- A plain bearing for the swivel of a floor lamp's arm; one sits at each end of a steel collar.
- Datum: the collar's end face, on the axis.
- Collar: seat 15 mm across and 6.5 deep, then a 12.5 mm bore.
- Pin: steel, 12 mm, turning by hand through 284 degrees.
- On the outside, a steel shoulder 15 mm across or a shim 18 mm across bears on the part and slides on it.
- Radial load 87 N; thrust about 210 N, always on.
- Play on the pin no more than 0.3 mm at the tightest point.
- Must stay in the collar during assembly. No grease, indoor use.
- 60,000 a year, two to a lamp.

It runs dry against steel under a constant thrust, so I choose acetal, injection moulded. One flanged piece takes both loads. The flange is 17 mm across and 1.5 thick; on the 15 mm shoulder the thrust comes to about 3.6 MPa. The barrel is 6 mm long, half a millimetre short of the seat, so the flange always lands first.

The barrel is 15.1 mm, a 0.1 mm press in the seat, with a 0.4 mm chamfer to start it. The bore is 12.25 mm at the flange face and opens inwards by 0.9 degrees of draft. The tightest point therefore lies at the collar's outer end, where it gives two bushes the longest span against rocking.

CAD program (CadQuery, mm):

```python
"""Swivel bush."""

import cadquery as cq

BUSH_D = 17
BUSH_T = 1.5
SEAT_D = 15
BUSH_L, BUSH_PLAY, BUSH_GRIP = 6, 0.25, 0.1
PIN_D = 12
DRAFT = 0.9

bush = (
    cq.Workplane("XY")
    .circle(BUSH_D / 2)
    .extrude(BUSH_T)
    .union(cq.Workplane("XY").circle((SEAT_D + BUSH_GRIP) / 2).extrude(-BUSH_L))
    .faces("<Z")
    .edges()
    .chamfer(0.4)
)

bore = (
    cq.Workplane("XY")
    .workplane(offset=-BUSH_T, invert=True)
    .circle((PIN_D + BUSH_PLAY) / 2)
    .extrude(BUSH_T + BUSH_L, taper=-DRAFT)
)

result = bush.cut(bore)
```
